- Closes the front of a servo motor, carries its main bearing and bolts the motor to a gearbox. Positions run rearward from the gearbox face, on the shaft axis.
- Gearbox: bore for a 130 mm j6 spigot 3.5 mm high, four M10 on a 165 mm circle on the diagonals, pad 142 mm square, oil inside.
- Housing: joint face at 15 mm, bore 124 mm and 7.5 mm deep, eight M6 on a 146 mm circle 14 degrees off the diagonals.
- Bearing: 52 mm outside, from 17 to 32 mm, with a 0.5 mm shim ahead of it; 1,250 N radial.
- Brake body: seats at 34 mm and clamps the bearing; four M4 threads on a 62 mm circle.
- Shaft seal 40 × 7 mm, front at 6 mm. A 44 mm flinger turns from 0.5 to 5.5 mm, and a circlip 33 mm across from 15.8 to 17 mm.
- The joint carries 84 Nm and 25 kg of motor. IP65.
- 2,000 a year.

Bearing, seal, both spigots and the brake face must share one axis, while the rest only joins them. That suits a gravity die casting in A356, turned from both sides where it locates.

A 75 mm boss holds bearing and seal. Between the boss and the rim I sink a recess to 17 mm, which leaves a 5 mm floor, and tie boss to rim with six sloping webs 5 mm wide at the crest. They carry the bearing load outward without a thick solid disc.

The boss ends 4 mm below the gearbox face. A 46 mm counterbore in it leaves 1 mm round the flinger, a first barrier before the lip seal. The brake screws pass through the boss into the oil space, so their counterbores are 6 mm deep and flat for sealing rings. The housing screws sit in 7 mm counterbores, so their 6 mm heads stay clear of the gearbox. The rear spigot has a groove for a 2 mm O-ring. The front spigot is too low for one: the same 2.65 mm groove would leave 0.85 mm of its 3.5 mm. Only 2 mm of flat face parts it from the housing screws' counterbores, and through those oil would creep out of a bare joint. I therefore seal the gearbox joint with anaerobic flange sealant, which fills the spigot's fit and cures between the metal faces. When the motor is bolted on, degrease both sides, coat the spigot's 3.5 mm side and the face round it without a break, and keep the oil away until the sealant has cured. Each time the motor comes off, the joint is cleaned and coated afresh.

The model, in build123d:

```python
"""Front shield. z = 0 is the gearbox face and z points toward the gearbox, so positions behind that face are negative."""

import math
from build123d import *

FRAME, FLANGE_T, FLANGE_R = 142, 15, 12
PILOT_D, PILOT_H, MOUNT_PCD, MOUNT_HOLE = 130, 3.5, 165, 11  # IEC 60072 FF165, for M10; flange sealant on the spigot's side and the face round it holds the oil
TIE_PCD, TIE_SPREAD, TIE_BORE, TIE_SINK = 146, 14, 12, 7
RECESS_D, RECESS_FLOOR_D, RECESS_X = 116, 108, -17
BOSS_D, BOSS_X = 75, -4
WEBS, WEB_TURN, WEB_W, WEB_SLOPE = 6, 15, 5, 13
BRAKE_PCD, BRAKE_SINK = 62, 6
LABYRINTH_D, LABYRINTH_X = 46, -6
SEAL_D, SEAL_W, SEAL_LIP_D, RELIEF_D, RELIEF_X = 40, 7, 34, 44, -15  # DIN 3760, 25 x 40 x 7, its lip toward the gearbox's oil
SHIM = (42, 51.9, 0.5)
STOCK = 1.5
DRAFT = 1
CORE_DRAFT = 2
CAST_R = 1.5
CLEAR = {3: 3.4, 4: 4.5, 5: 5.5, 6: 6.6}  # ISO 273 clearance holes
M4_BORE = 8
LEAD_IN = 0.5
SPIGOT_PLAY = 0.06
REGISTER_D = 124
SPIGOT_L = 7
GROOVE_W = 2.65
GROOVE_DEPTH = 1.6
FRONT_BEARING, FRONT_BEARING_X = (25, 52, 15, 33.6), -32  # 6205: bore, outside, width, inner ring
BRAKE_X = -34
CLIP_X = FRONT_BEARING_X + FRONT_BEARING[2]
DIAGONALS = [45, 135, 225, 315]
TIE_ANGLES = [a + s * TIE_SPREAD for a in DIAGONALS for s in (-1, 1)]


def tan(angle):
    return math.tan(math.radians(angle))


def polar(r, angle):
    return r * math.cos(math.radians(angle)), r * math.sin(math.radians(angle))


def spots(pcd, angles, z=0):
    return [(*polar(pcd / 2, a), z) for a in angles]


def evenly(count, first=0):
    return [first + 360 * k / count for k in range(count)]


def chamfered(corners):
    """The points of an outline whose corners are (r, z) or (r, z, chamfer)."""
    points = []
    for k, (r, z, *size) in enumerate(corners):
        if not size:
            points.append((r, z))
            continue
        for other in (corners[k - 1], corners[(k + 1) % len(corners)]):
            share = size[0] / math.hypot(other[0] - r, other[1] - z)
            points.append((r + (other[0] - r) * share, z + (other[1] - z) * share))
    return points


def outline(corners, plane=Plane.XY):
    """A sketch whose corners are (x, y) or (x, y, radius)."""
    with BuildSketch(plane) as sketch:
        Polygon(*[c[:2] for c in corners], align=None)
        for radius in {c[2] for c in corners if len(c) > 2}:
            wanted = [c[:2] for c in corners if c[2:] == (radius,)]
            fillet([v for v in sketch.vertices() if any(math.dist((v.X, v.Y), w) < 1e-4 for w in wanted)], radius)
    return sketch.sketch


def turned(corners):
    """The half section of a turned piece."""
    return outline(chamfered(corners), Plane.XZ)


def spigot(d, root, length):
    """Corners of a spigot with its O-ring groove, from its root to its tip; a negative length points to -z."""
    way, r, middle = math.copysign(1, length), (d - SPIGOT_PLAY) / 2, root + length / 2
    near, far, floor = middle - way * GROOVE_W / 2, middle + way * GROOVE_W / 2, d / 2 - GROOVE_DEPTH
    return [(r, root), (r, near), (floor, near), (floor, far), (r, far), (r, root + length, LEAD_IN)]


def circles(builder, *places):
    """The round edges at (radius, z)."""
    return [e for e in builder.edges().filter_by(GeomType.CIRCLE) if any(math.dist((e.radius, e.arc_center.Z), p) < 0.01 for p in places)]


def front_shield_casting():
    parting, top, back, rear = -FLANGE_T - STOCK, PILOT_H + STOCK, -FLANGE_T - SPIGOT_L - STOCK, BRAKE_X - STOCK
    lean, seat, lip = tan(CORE_DRAFT), FRONT_BEARING[1] / 2 - STOCK, SEAL_LIP_D / 2 - STOCK
    with BuildPart() as casting:
        with BuildSketch(Plane.XY.offset(parting)):
            RectangleRounded(FRAME, FRAME, FLANGE_R)
        extrude(amount=FLANGE_T + 2 * STOCK, taper=DRAFT)
        revolve(outline([(0, rear), (BOSS_D / 2, rear), (BOSS_D / 2 + (back - rear) * lean, back, 3), (REGISTER_D / 2 + STOCK, back), (REGISTER_D / 2 + 2 * STOCK, parting),
                         (PILOT_D / 2 + 2 * STOCK, STOCK), (PILOT_D / 2 + STOCK, top), (0, top)], Plane.XZ), Axis.Z)
        fillet(circles(casting, (REGISTER_D / 2 + 2 * STOCK, parting), (PILOT_D / 2 + 2 * STOCK, STOCK)), CAST_R)
        with BuildPart(mode=Mode.SUBTRACT):
            revolve(outline([(0, top), (RECESS_D / 2 + STOCK * (RECESS_D - RECESS_FLOOR_D) / 2 / (PILOT_H - RECESS_X), top), (RECESS_FLOOR_D / 2, RECESS_X, 3),
                             (BOSS_D / 2 + (BOSS_X - RECESS_X) * lean, RECESS_X, 3), (BOSS_D / 2, BOSS_X + STOCK), (SEAL_D / 2 - STOCK, BOSS_X + STOCK), (lip, parting),
                             (seat - 1, RECESS_X - STOCK, 2), (seat, rear), (0, rear)], Plane.XZ), Axis.Z)
            crest, foot = BOSS_X - 1.5, RECESS_X - 7
            flare = (crest - foot) * tan(2 * CORE_DRAFT)
            web = outline([(-WEB_W / 2 - flare, foot), (WEB_W / 2 + flare, foot), (WEB_W / 2, crest, 2), (-WEB_W / 2, crest, 2)], Plane.YZ.offset(BOSS_D / 2 - 2))
            for angle in evenly(WEBS, WEB_TURN):
                extrude(Rot(0, 0, angle) * web, (RECESS_D - BOSS_D) / 2 + 4, (*polar(1, angle), tan(WEB_SLOPE)), mode=Mode.SUBTRACT)
    return casting.part


FRONT_BORE = [(FRONT_BEARING[1] / 2, BRAKE_X, LEAD_IN), (FRONT_BEARING[1] / 2, CLIP_X + SHIM[2]), (RELIEF_D / 2, CLIP_X + SHIM[2]),
              (RELIEF_D / 2, RELIEF_X), (SEAL_LIP_D / 2, RELIEF_X), (SEAL_LIP_D / 2, LABYRINTH_X - SEAL_W), (SEAL_D / 2, LABYRINTH_X - SEAL_W),
              (SEAL_D / 2, LABYRINTH_X, LEAD_IN), (LABYRINTH_D / 2, LABYRINTH_X), (LABYRINTH_D / 2, BOSS_X)]

beyond, floor = FRAME, -FLANGE_T - SPIGOT_L
with BuildPart() as shield:
    add(front_shield_casting())
    revolve(turned([*FRONT_BORE, (BOSS_D / 2 + 2, BOSS_X), (BOSS_D / 2 + 2, PILOT_H), (PILOT_D / 2, PILOT_H, LEAD_IN), (PILOT_D / 2, 0), (beyond, 0), (beyond, -FLANGE_T),
                    *spigot(REGISTER_D, -FLANGE_T, -SPIGOT_L), (BOSS_D / 2 - 1, floor, 2), (BOSS_D / 2 - 1, BRAKE_X)]), Axis.Z, mode=Mode.INTERSECT)
    with Locations(*spots(MOUNT_PCD, DIAGONALS)):
        Hole(MOUNT_HOLE / 2)
    with Locations(*spots(TIE_PCD, TIE_ANGLES)):
        CounterBoreHole(CLEAR[6] / 2, TIE_BORE / 2, TIE_SINK)
    with Locations(*spots(BRAKE_PCD, evenly(4), BOSS_X)):
        CounterBoreHole(CLEAR[4] / 2, M4_BORE / 2, BRAKE_SINK)

result = shield.part
```
